Design the part that closes the back of a servo motor's stator, guides the rear bearing and carries a brake. Depths run backward from the stator's rear face; x and y start at the shaft axis.
- Stator: 55 mm square, O-ring 48 x 1. Winding 47.5 mm across to depth 10, a thermal switch on it to 12.9.
- M3 tie screws at (±24, ±15) reach depth 9.8; 3 mm pins at (13.5, 24), (-13.5, -24) reach 3.5.
- Bearing 8 x 22 x 7 from depth 14, free to slide; behind it a spring and shim, 1.7 mm together, push with up to 45 N.
- Brake face at depth 24: pilot 16.94 x 1.2, three M2.5 screws at radius 19.5, angles 27°, 147°, 267°; 1.6 N m.
- Next housing at depth 18: 48 mm bore with an O-ring 48 x 1 in its mouth, M3 screws at (±21.5, ±23) that reach forward to depth 12.5, 3 mm dowel at (15.5, -23) that reaches depth 15.
- Leads in a sleeve 3 mm wide, radius 21, spanning 28° about 300°.
- Earth point inside. 1,000 yearly.

Everything here hangs on one thick floor, from depth 14 to 24. It holds the bearing seat and the brake's threads, and it has room for an M3 earth thread. The 14 mm room in front clears the thermal switch by 1.1 mm.

The bearing seat is 22.02 mm, a sliding fit, and ends in a shoulder for the shim at 22.7. From there a 17 mm bore runs out to the back and centres the brake's pilot.

The outside is a full 55 mm square for 18 mm. Then a 47.94 mm spigot carries on to the brake face and centres the next housing. Tie screws enter from the front and housing screws from the back, all in blind holes outside the seals, so no screw opens a leak path.

It is 6061-T6 square bar, turned from both ends, drilled and tapped. The curved lead slot is milled and leaves about 1.5 mm of spigot outside it. Joint faces stay unpainted to carry earth.

The model, in CadQuery:

```python
"""Rear end bell."""

import math
import cadquery as cq

FRAME, FRAME_EDGE_R = 55, 0.8
FRONT_L = 25.5
STACK_L = 48
REAR_L = 18
STACK_AT = FRONT_L
REAR_AT = STACK_AT + STACK_L
LEAD_IN = 0.4
TAP_DRILL = {2.5: 2.05, 3: 2.5, 12: 10.5, 16: 14.5}
DRILL_POINT = 140


def corners(x, y):
    return [(x, y), (-x, y), (-x, -y), (x, -y)]


def polar(radius, angle):
    return (radius * math.cos(math.radians(angle)), radius * math.sin(math.radians(angle)))


TIE_SCREWS = corners(24, 15)
HOUSING_SCREWS = corners(21.5, 23)
M3_THREAD_L, M3_DRILL_L, TIE_THREAD_L, TIE_DRILL_L = 6.6, 7.8, 11, 12.5  # blind holes
DOWEL_CLOSE_D = 3.02
DOWEL_SLIP_D = 3.1
DOWEL_LEAD_IN = 0.3
STACK_PINS = [(13.5, 24), (-13.5, -24)]
PIN_HOLE_L = 4.5
CLOCK_PIN = (15.5, -23)
SPIGOT_D = 48
SPIGOT_PLAY = 0.06
ORING_SEAT_D = 50.8
ORING_SEAT_L = 0.78
REAR_ROOM_L = 14
LEAD_WAY_R = 21
LEAD_WAY_W = 3
LEAD_WAY_SPAN = 28
MOTOR_LEADS_ANGLE = 300
REAR_BEARING = (8, 22, 7)
SEAT_SLIDING = 0.02
WAVE_H = 1.4
SHIM = (21.9, 16.1, 0.3)  # DIN 988, between the wave spring and the aluminium
EARTH_SCREW = polar(19.5, 235)
BRAKE_AT = 97.5
BRAKE_PILOT_D = 17
BRAKE_R = 19.5
BRAKE_SCREW_ANGLES = [(MOTOR_LEADS_ANGLE + 87 + 120 * k) % 360 for k in range(3)]
BRAKE_SCREWS = [polar(BRAKE_R, a) for a in BRAKE_SCREW_ANGLES]


def oring_mouth(z, way):
    """A housing's mouth: the O-ring's seat, then a lead-in to the bore."""
    floor = z + way * ORING_SEAT_L
    return [(ORING_SEAT_D, z), (ORING_SEAT_D, floor), (SPIGOT_D + 0.4, floor), (SPIGOT_D, floor + way * 0.2)]


def spigot(d, root, tip):
    way = math.copysign(1, tip - root)
    return [(d, root), (d, tip - way * LEAD_IN), (d - 2 * LEAD_IN, tip)]


REAR_SEAT_D = REAR_BEARING[1] + SEAT_SLIDING
REAR_END = BRAKE_AT - REAR_AT
WAVE_SEAT = REAR_ROOM_L + REAR_BEARING[2] + WAVE_H + SHIM[2]
REAR_SPIGOT = spigot(SPIGOT_D - SPIGOT_PLAY, REAR_L, REAR_END)
REAR_BORE = [*oring_mouth(0, 1), (SPIGOT_D, REAR_ROOM_L), (REAR_SEAT_D + 2 * LEAD_IN, REAR_ROOM_L),
             (REAR_SEAT_D, REAR_ROOM_L + LEAD_IN), (REAR_SEAT_D, WAVE_SEAT), (BRAKE_PILOT_D, WAVE_SEAT), (BRAKE_PILOT_D, REAR_END - 0.3), (BRAKE_PILOT_D + 0.6, REAR_END)]


def turned(outline):
    """The solid between a turned outline and the axis."""
    points = [(0, outline[0][1]), *[(d / 2, z) for d, z in outline], (0, outline[-1][1])]
    return cq.Workplane("XZ").polyline(points).close().revolve(360, (0, 0, 0), (0, 1, 0))


def lead_way(angle, z, length, width=LEAD_WAY_W, radius=LEAD_WAY_R):
    start, end = angle - LEAD_WAY_SPAN / 2, angle + LEAD_WAY_SPAN / 2
    inner, outer = radius - width / 2, radius + width / 2
    return (
        cq.Workplane("XY", origin=(0, 0, z))
        .moveTo(*polar(outer, start))
        .threePointArc(polar(outer, angle), polar(outer, end))
        .tangentArcPoint(polar(inner, end), relative=False)
        .threePointArc(polar(inner, angle), polar(inner, start))
        .tangentArcPoint(polar(outer, start), relative=False)
        .close()
        .extrude(length)
    )


def blind_hole(d, depth, thread=None, thread_l=0, lead_in=0):
    """A drilled hole from z = 0 along +z, with its point, and its thread at the major diameter or its lead-in."""
    point = d / 2 / math.tan(math.radians(DRILL_POINT / 2))
    if thread:
        mouth = [(thread / 2, 0), (thread / 2, thread_l), (d / 2, thread_l)]
    elif lead_in:
        mouth = [(d / 2 + lead_in, 0), (d / 2, lead_in)]
    else:
        mouth = [(d / 2, 0)]
    return (
        cq.Workplane("XZ")
        .polyline([(0, 0), *mouth, (d / 2, depth), (0, depth + point)])
        .close()
        .revolve(360, (0, 0, 0), (0, 1, 0))
    )


def from_front(hole, places):
    """The hole at places on the front face."""
    return cq.Workplane("XY").pushPoints(places).eachpoint(lambda loc: hole.val().moved(loc), True)


def from_back(hole, places, z):
    """The hole at places on a back face, looking forward."""
    return from_front(hole.rotate((0, 0, 0), (1, 0, 0), 180), places).translate((0, 0, z))


bell = (
    cq.Workplane("XY")
    .rect(FRAME, FRAME)
    .extrude(REAR_L)
    .edges("|Z")
    .fillet(FRAME_EDGE_R)
    .union(turned(REAR_SPIGOT))
    .cut(turned(REAR_BORE))
    .cut(from_front(blind_hole(TAP_DRILL[3], TIE_DRILL_L, 3, TIE_THREAD_L), TIE_SCREWS))
    .cut(from_back(blind_hole(TAP_DRILL[3], M3_DRILL_L, 3, M3_THREAD_L), HOUSING_SCREWS, REAR_L))
    .cut(from_front(blind_hole(DOWEL_CLOSE_D, PIN_HOLE_L, lead_in=DOWEL_LEAD_IN), STACK_PINS))
    .cut(from_back(blind_hole(DOWEL_SLIP_D, PIN_HOLE_L), [CLOCK_PIN], REAR_L))
    .cut(cq.Workplane("XY").pushPoints(BRAKE_SCREWS).circle(2.5 / 2).extrude(REAR_END))
    .cut(cq.Workplane("XY").pushPoints([EARTH_SCREW]).circle(3 / 2).extrude(REAR_END))
    .cut(lead_way(MOTOR_LEADS_ANGLE, REAR_ROOM_L, REAR_END))
)

result = bell
```
